- Seals a flat cover to the open end of an outdoor camera case.
- Datum: the centre of the case's end face.
- Case: 110 × 115 mm outside with 8 mm corners, walls 5 mm thick. The inner corners are filled by 7.5 mm at 45°.
- Screws: four M3 on a 98 × 103 mm pattern. A washer ring round each, 6 mm across and 1 mm thick, sets the gap between cover and case.
- Cover: 2 mm sheet, so it bends if pressed hard between the screws.
- Duty: rain and water jets; opened only for service.
- 4,800 a year, for two ends of each case.

The cover is thin and its screws are about 100 mm apart, so the seal must close under light pressure. Soft closed-cell foam does; solid rubber would bow the sheet. At 1.5 mm it is squeezed by a third in the 1 mm gap that the rings set.

The outline is 109.4 × 114.4 mm, just inside the case, so that no edge shows or catches water. The opening is 100 × 105 mm, which leaves a band 4.7 mm wide on the walls. Holes of 6.2 mm fit round the rings, so the rings, not the foam, take the screws' force.

At the corners the opening is cut off by 12 mm. If it followed the case's own 7.5 mm, only 0.8 mm of foam would remain inside each hole, and that would tear in handling. Now 4 mm remains.

A rule die cuts the whole shape in one stroke.

The part in CadQuery (millimetres):

```python
"""Head gasket."""

import cadquery as cq

HOUSING = (116, 110, 115)
COVER_SCREWS = (98, 103)
GASKET_T = 1.5


def octagon(width, height, cut):
    """A rectangle with cut corners."""
    return cq.Workplane("XY").rect(width, height).extrude(GASKET_T).edges("|Z").chamfer(cut)


def case_gasket(width, height, screws):
    return (
        cq.Workplane("XY")
        .rect(width - 0.6, height - 0.6)
        .extrude(GASKET_T)
        .edges("|Z")
        .fillet(7.7)
        .cut(octagon(width - 10, height - 10, 12))
        .faces(">Z")
        .workplane(origin=(0, 0, GASKET_T))
        .rect(*screws, forConstruction=True)
        .vertices()
        .hole(6.2)
    )


result = case_gasket(*HOUSING[1:], COVER_SCREWS)
```
